As a label leaves a printer's peel edge, air from below must lift it against a vacuum pad. This part delivers that air.

- Label: up to 100 mm wide. All positions are from its centreline.
- The part's axis lies across the label's path, 9 mm below the pad's face and 7 mm ahead of the printer's peel edge.
- Holder: a 12 mm thick clamp with an 8.1 mm bore, centred 74 mm to the right. A set screw presses from below and lets the air's direction be turned.
- Supply: an M5 elbow to the right of the clamp, air at 1 bar.
- The air should be even over the middle of the label, and aimed up and slightly forward.
- Damp plant air; 150 a year.

The clamp takes a round 8 mm part, and a drawn brass tube is that already. Brass does not rust in damp air, and it drills and taps cleanly. The tube is cut to 138 mm, enough to pass through the clamp and meet the elbow on the far side.

Five 1 mm jets stand in one row, 18 mm apart, so they cover 72 mm of the label about its centreline. Their total area is 3.9 mm² against 12.6 mm² for the 4 mm bore. The bore therefore feeds the last jet almost as well as the first.

Both ends have the same M5 thread, 7 mm deep: one takes the elbow, the other a set screw as a plug. The 2 mm wall leaves 1.5 mm outside the thread.

Nothing on the tube fixes its angle. It is turned in the clamp until the jets lift the label, and then locked.

CAD program (build123d, mm):

```python
"""Assist tube. Its axis is z, which points right from the tube's left end, 53 mm left of the label's centreline. The jets face +X.
WEB_X is the label's centreline and ASSIST_X the tube's left end, both measured across the machine."""

from math import dist
from build123d import *

WEB_X = -190
ASSIST_D = 8
ASSIST_BORE = 4
ASSIST_L = 138
ASSIST_X = -243
PITCH = {3: 0.5, 4: 0.7, 5: 0.8, 6: 1, 8: 1.25, 10: 1.5, 12: 1.75}
WAYS = {"+X": ((0, 1, 0), (1, 0, 0)), "-X": ((0, 1, 0), (-1, 0, 0)), "+Y": ((1, 0, 0), (0, 1, 0)),
        "-Y": ((1, 0, 0), (0, -1, 0)), "+Z": ((1, 0, 0), (0, 0, 1)), "-Z": ((1, 0, 0), (0, 0, -1))}
DOWN = (Align.CENTER, Align.CENTER, Align.MAX)
CUT = Mode.SUBTRACT


def facing(spot, way="+Z", spin=0):
    """A place whose z axis points that way."""
    return Plane(spot, *WAYS[way]).location * Rot(0, 0, spin)


def outline(plane, *corners):
    """A closed outline; a corner with a third number is rounded to that radius."""
    with BuildSketch(plane) as sketch:
        with BuildLine():
            Polyline(*[c[:2] for c in corners], close=True)
        make_face()
        for u, v, radius in [c for c in corners if len(c) == 3]:
            fillet(sketch.vertices().sort_by_distance((u, v, 0))[0], radius)
    return sketch.sketch


def half_section(steps, bore=(), start=0, edge=0.5):
    """Half the section of a turned piece. steps and bore: (diameter, length) along z from start. Outer corners are chamfered by edge."""
    def flank(rows):
        z, corners = start, []
        for diameter, length in rows:
            corners += [(diameter / 2, z), (diameter / 2, z := z + length)]
        return corners
    corners = flank(steps) + flank(bore or [(0, sum(length for _, length in steps))])[::-1]
    shape = []
    for before, here, after in zip(corners[-1:] + corners, corners, corners[1:] + corners[:1]):
        convex = (here[0] - before[0]) * (after[1] - here[1]) > (here[1] - before[1]) * (after[0] - here[0])
        size = min(edge, round(0.35 * min(dist(before, here), dist(here, after)), 1))
        if convex and here[0] and size:
            shape += [tuple(h + (o - h) * size / dist(here, other) for h, o in zip(here, other)) for other in (before, after)]
        else:
            shape.append(here)
    return outline(Plane.XZ, *shape)


def drill(diameter, depth, way, spots):
    """Holes into the face that looks that way."""
    with Locations(*[facing(spot, way) for spot in spots]):
        Cylinder(diameter / 2, depth, align=DOWN, mode=CUT)


def tap(size, depth, way, spots, pitch=None):
    """Blind threads, with the tap drill three pitches deeper."""
    pitch = pitch or PITCH[size]
    drill(size, depth, way, spots)
    drill(size - pitch, depth + 3 * pitch, way, spots)


with BuildPart() as part:
    revolve(half_section([(ASSIST_D, ASSIST_L)], [(ASSIST_BORE, ASSIST_L)], edge=0.3), Axis.Z)
    for way, z in (("-Z", 0), ("+Z", ASSIST_L)):
        tap(5, 7, way, [(0, 0, z)])
    drill(1, ASSIST_D / 2, "+X", [(ASSIST_D / 2, 0, WEB_X - ASSIST_X + 18 * k) for k in range(-2, 3)])

result = part.part
```
